A toy quadcopter of 115 g needs a guard along its right side. When the craft drifts into a flat wall at 0.5 m/s, the guard must meet the wall before a blade does, and take up 0.014 J.

Datum: ground under the craft's centre, z up, nose −y, right side −x.

- Two rotors, 135 mm across, turn about (−75,−75) and (−75,75). Their blades lie between z 65 and 73.3.
- The guard stands on decks at z 46.5 round both shafts. A tower 10.5 mm wide rises through it at each.
- Screws: 1.4 mm, at (−81.2,±70.3) and (−75.5,±82.8).
- A motor housing 11 mm across stands 11.55 mm inboard of each shaft: on the diagonal in front, on a line 55° from the x axis behind.
- The craft's box allows x −187, y ±187 and z 90.

60,000 are needed a year. Every gram costs flight time.

A bump has to be absorbed by bending, so I mould the guard in PP, which gives without cracking. One rail sweeps past both rotors, about 13 mm clear of the blade tips and with its ends beyond them fore and aft. The guard pushes back like a spring, so stopping 0.014 J within 13 mm takes at least 2.2 N at the end of the stroke.

The rail is 2.8 x 4.8 mm. A groove 1.2 mm wide from below leaves walls of about 0.8 mm, which saves mass and cools evenly. Four struts run under the blades and turn up outside the tips. They are solid, because the rail twists them when it is pushed.

At each shaft a ring 3.7 mm thick fits round the tower and is open toward the motor. Webs blend the struts into the ring and its two sunk screws, where bending is greatest. I estimate that the guard yields at about 10 N pushed in beside a rotor, so it is for slow bumps and not for crashes.

The part in build123d (millimetres):

```python
"""Guard right."""

import math
from functools import cache
from build123d import *

HALF_BASE = 75                      # rotor shafts stand on a square of 150
FRONT_POD, REAR_POD = -45, 55       # outward direction of the left pods
DRAFT = 0.7
DECK = 46.5
CLEAR = 1.6
HEAD_ROOM = 3
TOWER_D = 10.5
BAR_W, BAR_H, RAIL_Z, STRUT_Z, STRUT_OFFSET, KNEE_R = 2.8, 4.8, 76.1, 49.1, 7.7, 12
CHANNEL_W, CHANNEL_ROOF, CHANNEL_LAND = 1.2, 0.8, 4.5  # the rail is cored out from below; the struts, which take the twist, are solid
STRUT_WEB = [(15, 0), (15, 1.1), (9.45, 1.1, 2.9), (9.45, 4.2), (7.5, STRUT_OFFSET), (0, STRUT_OFFSET)]  # (along a strut, toward the shaft, radius)
RAIL = [(77, -164.5), (110, -150.5), (143, -123), (159.5, -87), (157, -46), (146, -21), (141.3, 2), (146, 30), (157, 60), (159.5, 88), (148.5, 122.5), (130, 148), (112, 170.5)]
STRUTS = [(-1, -58, -1, -1, 74), (-1, 9, 1, 4, 73), (1, -9, -1, 4, 75), (1, 58, 1, -1, 69)]
GUARD_RING_D, GUARD_TOP, GUARD_SEAT, GUARD_SCREW_R, GUARD_SCREW_ANGLES = 18.2, 50.2, 47.7, 7.8, (-37.5, 86.5)
CORNERS = [(1, -1), (-1, -1), (-1, 1), (1, 1)]  # front left, front right, rear right, rear left
PODS = [Pos(x * HALF_BASE, y * HALF_BASE) * Rot(0, 0, 90 + x * ((REAR_POD if y > 0 else FRONT_POD) - 90)) for x, y in CORNERS]


def tan(degrees):
    return math.tan(math.radians(degrees))


def both_sides(half):
    """Closes the +x half of an outline, given from front to rear, with its mirror image."""
    return [*half, *((-x, y, *r) for x, y, *r in reversed(half))]


def box_outline(x0, x1, y0, y1, radius=0):
    return [(x0, y0, radius), (x1, y0, radius), (x1, y1, radius), (x0, y1, radius)]


def bends(corners, closed):
    """For each corner: its point, the ways in and out, its radius and the angle turned to the left."""
    points = [Vector(c[0], c[1]) for c in corners]
    for i, p in enumerate(points):
        way_in = (p - points[i - 1] if closed or i else points[1] - p).normalized()
        way_out = (points[(i + 1) % len(points)] - p).normalized() if closed or i < len(points) - 1 else way_in
        yield p, way_in, way_out, corners[i][2] if len(corners[i]) > 2 else 0, math.atan2(way_in.cross(way_out).Z, way_in.dot(way_out))


def inset(corners, by, closed=True):
    """The same line moved to its left: inward, for an outline that runs anticlockwise."""
    moved = []
    for p, way_in, way_out, radius, turn in bends(corners, closed):
        q = p + Vector(0, 0, 1).cross(way_in + way_out).normalized() * (by / math.cos(turn / 2))
        moved.append((q.X, q.Y, radius and max(radius - math.copysign(1, turn) * by, 0.1)))
    return moved


def line(corners, closed=True):
    """Straight lines through corners (x, y), rounded where a radius follows."""
    edges, ends = [], []
    for p, way_in, way_out, radius, turn in bends(corners, closed):
        reach = radius * math.tan(abs(turn) / 2)
        ends.append((p - way_in * reach, p + way_out * reach, way_in))
    for i, (start, end, way) in enumerate(ends):
        if (end - start).length > 1e-6:
            edges.append(Edge.make_tangent_arc(start, way, end))
        if closed or i < len(ends) - 1:
            edges.append(Edge.make_line(end, ends[(i + 1) % len(ends)][0]))
    return Wire(edges)


def tapered(corners, z0, z1, draft=DRAFT, at=None):
    """A prism from z0 that narrows toward z1; it has the given outline at the height `at`, or at z0."""
    rate = tan(draft) * math.copysign(1, z1 - z0)
    return Solid.make_loft([Pos(0, 0, z) * line(inset(corners, rate * (z - (z0 if at is None else at)))) for z in (z0, z1)], ruled=True)


def post(x, y, d, z0, z1, draft=DRAFT):
    """A round post or pocket that has the diameter d at its tip z1 and widens toward its root z0."""
    return Solid.make_cone(d / 2 + abs(z1 - z0) * tan(draft), d / 2, abs(z1 - z0), Plane((x, y, z0), z_dir=(0, 0, z1 - z0)))


def pin(x, y, d, z0, z1):
    return Solid.make_cylinder(d / 2, abs(z1 - z0), Plane((x, y, min(z0, z1))))


GUARD_SCREWS = [(x * (HALF_BASE + GUARD_SCREW_R * math.cos(math.radians(a))), y * (HALF_BASE + GUARD_SCREW_R * math.sin(math.radians(a)))) for x, y in CORNERS for a in GUARD_SCREW_ANGLES]


@cache
def rail_path():
    return Edge.make_spline([Vector(x, y, RAIL_Z) for x, y in RAIL])


def struts():
    """For each strut: its upright plane, its centre line in that plane from hub through knee to rail, and where along the rail it ends."""
    for end, direction, side, start, knee in STRUTS:
        way = Vector(1, 0).rotate(Axis.Z, direction)
        origin = Vector(HALF_BASE, end * HALF_BASE) + way.rotate(Axis.Z, 90) * side * STRUT_OFFSET
        plane = Plane(origin, x_dir=way, z_dir=way.cross(Vector(0, 0, 1)))
        spots = [(plane.to_local_coords(rail_path() @ (k / 1000)), k / 1000) for k in range(1001)]
        top, joint = min((spot for spot in spots if 60 < spot[0].X < 110), key=lambda spot: abs(spot[0].Z))
        yield plane, [(start, STRUT_Z), (knee, STRUT_Z, KNEE_R), (top.X - 0.4, RAIL_Z)], joint


def square_to(path):
    """The upright plane across the start of a path, with y up."""
    return Plane(path @ 0, x_dir=Vector(0, 0, 1).cross(path % 0), z_dir=path % 0)


def channels(more=0):
    """The grooves under the rail, between its joints."""
    rail, half = rail_path(), CHANNEL_W / 2 + more
    stops = sorted([-0.01, *(joint for _, _, joint in struts()), 1.01])
    grooves = []
    for a, b in zip(stops, stops[1:]):
        path = rail.trim(a + (CHANNEL_LAND - more) / rail.length, b - (CHANNEL_LAND - more) / rail.length)
        section = Face(line(both_sides([(half + 0.03, -BAR_H / 2 - 1), (half - 0.06, BAR_H / 2 - CHANNEL_ROOF + more)])))
        ends = [post(p.X, p.Y, 2, RAIL_Z + BAR_H, RAIL_Z - BAR_H, 2) for p in (path @ 0, path @ 1)]
        grooves.append(Solid.sweep(square_to(path) * section, path) - ends)
    return grooves


def bar_section(path, w, h, lower_edge=0):
    """A bar's section at the start of its path: drafted from its middle, with rounded edges."""
    half = [(w / 2 - 0.1, -h / 2, lower_edge), (w / 2, 0, 0), (w / 2 - 0.08, h / 2, 0.7)]
    return square_to(path) * Face(line(both_sides(half)))


def strut_webs(end):
    """At the front (-1) or rear (1) hub: the webs that bond each strut to the ring and its screw boss, and blend into it."""
    for (at, _, side, start, _), (plane, _, _) in zip(STRUTS, struts()):
        if at == end:
            outline = [(along, -side * across, *r) for along, across, *r in [(start + 0.3, 0), *STRUT_WEB]]
            yield Solid.extrude(Plane(plane.origin + (0, 0, DECK), x_dir=plane.x_dir) * Face(line(outline)), (0, 0, GUARD_TOP - DECK))


@cache
def make_guard_left():
    with BuildPart() as guard:
        rail = rail_path()
        sweep(bar_section(rail, BAR_W, BAR_H), rail)
        for plane, centre, _ in struts():
            path = plane * line(centre, closed=False)
            with BuildPart(mode=Mode.PRIVATE) as strut:
                sweep(bar_section(path, BAR_W - 0.1, BAR_H - 0.2, 0.5), path)
            add(strut.part)
        add(channels(), mode=Mode.SUBTRACT)
        # A ring round each tower, open toward the motor, with two sunk screws
        for end, pod, screws in ((-1, PODS[0], GUARD_SCREWS[:2]), (1, PODS[3], GUARD_SCREWS[6:])):
            with BuildPart(mode=Mode.PRIVATE) as ring:
                add([pod * pin(0, 0, GUARD_RING_D, DECK, GUARD_TOP), *(pin(*p, HEAD_ROOM + 2, DECK, GUARD_TOP) for p in screws)])
                add(pod * tapered(box_outline(-20, -3.5, -15, 15), GUARD_TOP + 1, DECK - 1, 0), mode=Mode.SUBTRACT)
                add(list(strut_webs(end)))
            add(ring.part)
            half = TOWER_D / 2 + 0.1
            add(pod * tapered([(-20, -half), (half, -half, half - 0.2), (half, half, half - 0.2), (-20, half)], GUARD_TOP + 2, DECK - 1, 0), mode=Mode.SUBTRACT)
            add([*(post(*p, HEAD_ROOM, GUARD_TOP + 2, GUARD_SEAT) for p in screws), *(pin(*p, CLEAR, DECK - 1, GUARD_TOP) for p in screws)], mode=Mode.SUBTRACT)
    return guard.part


shape = make_guard_left()
about = Plane.YZ

with BuildPart() as piece:
    add(shape.mirror(about) if about else shape)

result = piece.part
```
